- Left side skin of a robot's cargo body, above a light band. Heights are from the floor, the rest from the body's upright axis.
- Body outline: 178 to the side at height 631, 194 at 950. Front about 185, rear 184 to 198.
- Light band ends at 642. The cap's rim is at 922, falling forward by 12.5 degrees from 68 behind the axis.
- Door: edge 158 to the left, top at 843; hinged on the right, where it needs 3 mm to swing. Over it, a trim strip ends at 145. Rear opening: 141.5.
- Two frame uprights, 124 ahead and 95 behind, outer faces at 167, drilled for screws at 735 and 812.
- Side pod centred 9 ahead at 798. From there: M4 pod screws 33 ahead, 30 up and 31 behind, 42 up; M3 scanner screws 14 each way, 3 up; cable 36 up.
- No screws may show. A hand pushes with 50 N.
- 2,000 a year.

This is a large painted skin with hidden fixings, so it is moulded in ABS with a 3 mm wall.

Four bosses grow from its inside to the uprights, 13 to 17 mm long, and screws driven outward through the uprights hold them. Each boss is 8.4 mm across with a 3.3 mm pilot hole, and two gussets brace it. Even if one boss took the whole 50 N, it would see about 1 MPa.

Bosses, gussets and pod holes all run sideways, the way the mould opens, and are drafted for it.

Beside the door the edge stands at 161 mm, to match the gap that the hinged edge needs on the right. Above the door the skin comes in to 145.6 mm to meet the trim strip. A rib reaches 8 mm past the strip's end and backs it, so that the seam stays flush. A 16 mm hole passes the pod's cables; the pod covers all five holes.

The part in CadQuery (millimetres):

```python
"""Left upper flank."""

import math
import cadquery as cq

WALL = 3  # all large shells
SEAM = 0.6
DRAFT_ANGLE = 0.6
DRAFT = math.tan(math.radians(DRAFT_ANGLE))
FAR = 300  # past the outside of every shell
SIDES = (-1, 1)
BOSS_D, PILOT_D, TAPPING_CLEAR = 8.4, 3.3, 4.8  # boss and pilot for ST4.2 screws; the last passes the pod's M4 screws
RIB_T, RIB_H = 1.4, 7  # ribs and gussets behind the shells, at their tips
UP, LEFT, RIGHT = (cq.Vector(*v) for v in ((0, 0, 1), (0, -1, 0), (0, 1, 0)))
FINGER_L = 8
WAIST_Z, LIGHT_H = 631, 22
WAIST_ROW, TOP_ROW = (WAIST_Z, 185, 184, 178, 9, 6, 4), (950, 185, 198, 194, 9, 6.5, 4)
QUARTER = (0, 8, 16, 23, 30, 36, 41, 45, 49, 54, 60, 67, 74, 82)  # bearings of an outline's points
FLANK_LEAN = math.atan2(TOP_ROW[3] - WAIST_ROW[3], TOP_ROW[0] - WAIST_Z)
LIGHT_Z1 = WAIST_Z + LIGHT_H / 2
DOOR_HALF, DOOR_Z, DOOR_GAP, SILL_HALF = 158, 362, 3, 145  # the gap lets the hinged edge swing past the right flank, and the left one matches it
DOORWAY_TOP = [(DOOR_HALF + DOOR_GAP, 848.5), (64, 861.5)]
HEADER_REST = (-176.8, 858)
BACK_HALF, BACK_Z = 141.5, 432  # opening behind the rear panel
POD_X = -9
POD_Z = 798
POD_BOSSES = [(-33, 30), (31, 42)]
SCANNER_UP, SCANNER_PITCH, POD_CABLE = 3, 28, (0, 36)
RIM_Z = 922
RIM_KINK = 68
CAP_SLOPE = 12.5
UPRIGHT_W, UPRIGHT_XS, UPRIGHT_Y = 20, (-124, 95), 157
UPPER_SCREW_ZS = (735, 812)


def symmetric(half):
    """A closed outline from the corners of its right half, listed upward."""
    return [*half, *[(-u, v) for u, v in reversed(half)]]


def slab(x0=-FAR, x1=FAR, y0=-FAR, y1=FAR, z0=0, z1=1000):
    return cq.Workplane(origin=(x0, y0, z0)).box(x1 - x0, y1 - y0, z1 - z0, centered=False)


def cone(at, way, d, length, slope):
    return cq.Solid.makeCone(d / 2, d / 2 + slope * length, length, at, way)


def boss(at, way, length):
    """A cored boss with gussets above and below, which widens from its seat toward the wall."""
    start = 2
    gussets = (
        cq.Workplane(cq.Plane(at + way * start, UP, way))
        .rect(BOSS_D - 3 + start, RIB_T + 2 * DRAFT * start)
        .workplane(offset=length - start)
        .rect(BOSS_D - 3 + length, RIB_T + 2 * DRAFT * length)
        .loft(ruled=True)
    )
    return (
        cq.Workplane(obj=cone(at, way, BOSS_D, length, DRAFT))
        .union(gussets)
        .cut(cq.Workplane(obj=cone(at, way, PILOT_D, min(length, 10 * PILOT_D), -DRAFT)))
    )


def rib(at, way, across, width, length, t=RIB_T):
    """A flat rib that thickens from its tip toward the wall."""
    growth = 2 * DRAFT * length
    return (
        cq.Workplane(cq.Plane(at, across, way))
        .rect(width, t)
        .workplane(offset=length)
        .rect(width + growth, t + growth)
        .loft(ruled=True)
    )


def plan_point(row, bearing):
    z, front, rear, half, n_front, n_rear, crown = row
    c, s = math.cos(math.radians(bearing)), math.sin(math.radians(bearing))
    n = n_rear if c > 0 else n_front
    r = (abs(c) ** n + abs(s) ** n) ** (-1 / n)
    return cq.Vector(r * c * (rear if c > 0 else front - crown * (r * s) ** 2), r * s * half, z)


def row_outline(row, inset):
    """The closed curve through a row's points, set in by inset."""
    bearings = [quadrant + b for quadrant in (0, 90, 180, 270) for b in QUARTER]
    points = [
        plan_point(row, b) + UP.cross(plan_point(row, b + 0.01) - plan_point(row, b - 0.01)).normalized() * inset
        for b in bearings
    ]
    return cq.Wire.assembleEdges([cq.Edge.makeSpline(points, periodic=True, parameters=[*bearings, 360])])


def upper_body(inset=0):
    return cq.Workplane(obj=cq.Solid.makeLoft([row_outline(row, inset) for row in (WAIST_ROW, TOP_ROW)], True))


def rim_z(x):
    return RIM_Z - max(RIM_KINK - x, 0) * math.tan(math.radians(CAP_SLOPE))


def under_rim(lift=0):
    corners = [(-FAR, 0), (FAR, 0), *[(x, rim_z(x) + lift) for x in (FAR, RIM_KINK, -FAR)]]
    return cq.Workplane("XZ").polyline(corners).close().extrude(FAR, both=True)


def door_opening():
    corners = symmetric([(DOOR_HALF + DOOR_GAP, DOOR_Z - DOOR_GAP), *DOORWAY_TOP])
    return (
        cq.Workplane("YZ", origin=(-FAR, 0, 0))
        .polyline(corners)
        .close()
        .extrude(FAR - 145)
        .edges("|X")
        .fillet(4)
    )


def doorway():
    """What the flanks leave open in front, for the door and the trim strip over it."""
    return door_opening().union(slab(x1=-145, y0=-SILL_HALF - SEAM, y1=SILL_HALF + SEAM))


def back_opening():
    return slab(x0=140, y0=-BACK_HALF, y1=BACK_HALF, z0=BACK_Z)


def flank_bosses(heights):
    places = [cq.Vector(x, -UPRIGHT_Y - UPRIGHT_W / 2, z) for x in UPRIGHT_XS for z in heights]
    return [boss(at, LEFT, 45) for at in places]


POD_PLANE = cq.Plane(
    (POD_X, -WAIST_ROW[3] - (POD_Z - WAIST_Z) * math.tan(FLANK_LEAN), POD_Z),
    (1, 0, 0),
    (0, -math.cos(FLANK_LEAN), -math.sin(FLANK_LEAN)),
)

SCANNER_HOLES = [(side * SCANNER_PITCH / 2, SCANNER_UP) for side in SIDES]


def make_left_upper_flank():
    holes = [*[(at, TAPPING_CLEAR) for at in POD_BOSSES], *[(at, 3.6) for at in SCANNER_HOLES], (POD_CABLE, 16)]
    flank = (
        upper_body()
        .intersect(under_rim(-SEAM / 2).intersect(slab(y1=-SEAM / 2, z0=LIGHT_Z1)))
        .cut(upper_body(WALL))
        .cut(doorway())
        .cut(back_opening())
    )
    header_rib = rib((HEADER_REST[0], FINGER_L - SILL_HALF, HEADER_REST[1]), LEFT, UP, RIB_H, 40)  # backs the trim strip's end
    core = upper_body(WALL / 3)
    for feature in [*flank_bosses(UPPER_SCREW_ZS), header_rib]:
        flank = flank.union(feature.intersect(core))
    for (x, y), d in holes:
        at = POD_PLANE.toWorldCoords((x, y, -WALL / 2)) + RIGHT * 4
        flank = flank.cut(cq.Workplane(obj=cone(at, LEFT, d, 8, DRAFT)))
    return flank


result = make_left_upper_flank()
```
